On top of a robot's forearm sits a 15-pin socket for the gripper's wires. Design the hood that holds it and covers its wires.

Measure x forward from the elbow axis, y from the middle and z up from the machined pad, which is 70 mm wide and starts at x 430. The pad has two M3 threads at x 452, y ±20, and the wires come up through a 22 mm hole at x 451. The socket faces forward with a 1 mm plate behind its flange; the plate's rear face is at x 466. Its two M3 screws are at y ±12.5, z 6.6. The shell behind the flange is 19.3 by 10.7 mm and 4 mm deep.

The user's plug is pushed on and pulled off by hand. Its body is up to 33 mm wide and 16 mm high; to clear it, the pad is sunk 2 mm over a width of 35 mm from x 468 forward. Indoors; 500 a year.

The hood takes the push and pull of a plug and is the highest thing on the forearm, so I keep it low, stiff and smooth. An investment casting in A356 gives the curved outside and the hollow below in one piece; only the two socket threads are cut afterwards.

It is an arch 66 mm wide and 16 mm high at the socket that falls to 5 mm at the rear, so little catches on it from behind. What is left there is an upright step with a sharp upper edge, on which a thin cable can still catch; before the part is made, the wax die must be changed so that the rear slopes up and forward at 45 degrees from 1 mm above the pad. That leaves 2 mm of metal over the rear end of the wire way. The underside is open. A way 18.4 mm wide leads the wires from the pad's hole to the front, where it widens to 20 by 12.3 mm for the socket's shell.

The fixing screws sit in wells at y ±20, outside the wire way, with 3 mm of metal under their heads. The socket's threads lie in the solid flanks on either side of its shell and are 6 mm deep.

CAD program (CadQuery, mm):

```python
"""Connector holder."""

import math
import cadquery as cq

DRAFT = 1.2
LEAN = math.tan(math.radians(DRAFT))
DRILL_POINT = 140
PITCH = 0.5  # M3
CLEAR = 3.4
HEAD = 5.5  # ISO 4762
HOOD_REAR, HOOD_FRONT, HOOD_HALF, HOOD_HEIGHT = 431, 466, 33, 16
HOOD_SCREWS = [(452, -20), (452, 20)]
HOOD_DSUB_Z = 6.6
DSUB_SCREWS = [(-12.5, 0), (12.5, 0)]
DSUB_DEPTH, DSUB_OPENING = 4, (20, 11.4)  # of the rear shell, and the cut-out through which it goes


def screw_well(seat, height):
    """The drafted well in which a screw's head sits, with the hole under it."""
    r, hole = HEAD / 2 + 0.5, CLEAR / 2
    return (
        cq.Workplane("XZ")
        .polyline([
            (0, 0),
            (hole, 0),
            (hole + seat * LEAN, seat),
            (r, seat),
            (r + (height - seat) * LEAN, height),
            (0, height),
        ])
        .close()
        .revolve(360, (0, 0, 0), (0, 1, 0))
    )


def arch(x, half, height):
    """A low arch on the line z = 0, with feet of 1.5."""
    rise = height - 1.5
    r = (half ** 2 + rise ** 2) / (2 * rise) * 0.9
    # the straight flanks run from the feet tangentially into the arc
    a, b = half - 0.1, 1.5 - (height - r)
    angle = math.atan2(b, a) + math.acos(r / math.hypot(a, b))
    y, z = r * math.cos(angle), height - r + r * math.sin(angle)
    return (
        cq.Workplane("YZ", origin=(x, 0, 0))
        .moveTo(-half, 0)
        .lineTo(half, 0)
        .lineTo(half - 0.1, 1.5)
        .lineTo(y, z)
        .threePointArc((0, height), (-y, z))
        .lineTo(-half + 0.1, 1.5)
        .close()
        .val()
    )


HOOD_SEAT = 3


def connector_holder_skin():
    rows = [
        (HOOD_REAR, HOOD_HALF - 6, 5),
        ((HOOD_REAR + HOOD_FRONT) / 2, HOOD_HALF - 1.5, 12),
        (HOOD_FRONT, HOOD_HALF, HOOD_HEIGHT),
    ]
    skin = cq.Workplane(obj=cq.Solid.makeLoft([arch(*row) for row in rows]))
    well = screw_well(HOOD_SEAT, HOOD_HEIGHT)
    for x, y in HOOD_SCREWS:
        skin = skin.cut(well.translate((x, y, 0)))
    return skin


def connector_holder_room():
    """The way of the wires, which widens at the front for the socket's rear shell."""
    roof = HOOD_DSUB_Z + DSUB_OPENING[1] / 2
    way = (
        cq.Workplane("XZ")
        .polyline([
            (HOOD_REAR + 6, 0),
            (HOOD_FRONT, 0),
            (HOOD_FRONT, 11.5),
            (HOOD_FRONT - 10, 11.5),
            (HOOD_REAR + 6, 4.5),
        ])
        .close()
        .extrude(9.2, both=True)
        .edges("|Y").edges(">Z").edges("<X").fillet(8)
        .edges("<X").edges(">Z").fillet(2)
    )
    shell = (
        cq.Workplane("XY", origin=(HOOD_FRONT - DSUB_DEPTH, 0, 0))
        .box(DSUB_DEPTH, DSUB_OPENING[0], roof, centered=(False, True, False))
        .edges("|X").edges(">Z").fillet(1.5)
    )
    return way.union(shell)


def tapped_hole(d, depth):
    """A tapped hole along x, with its mouth at the origin and the drill's point at its end."""
    drill, drill_depth = d - PITCH, depth + 2.5 * PITCH
    return (
        cq.Workplane("XY")
        .polyline([
            (-drill_depth - drill / 2 / math.tan(math.radians(DRILL_POINT / 2)), 0),
            (-drill_depth, drill / 2),
            (-depth, drill / 2),
            (-depth, d / 2),
            (0.5, d / 2),
            (0.5, 0),
        ])
        .close()
        .revolve(360, (0, 0, 0), (1, 0, 0))
    )


hood = connector_holder_skin().cut(connector_holder_room())
for y, z in DSUB_SCREWS:
    hood = hood.cut(tapped_hole(3, 6).translate((HOOD_FRONT, y, HOOD_DSUB_Z + z)))

result = hood
```
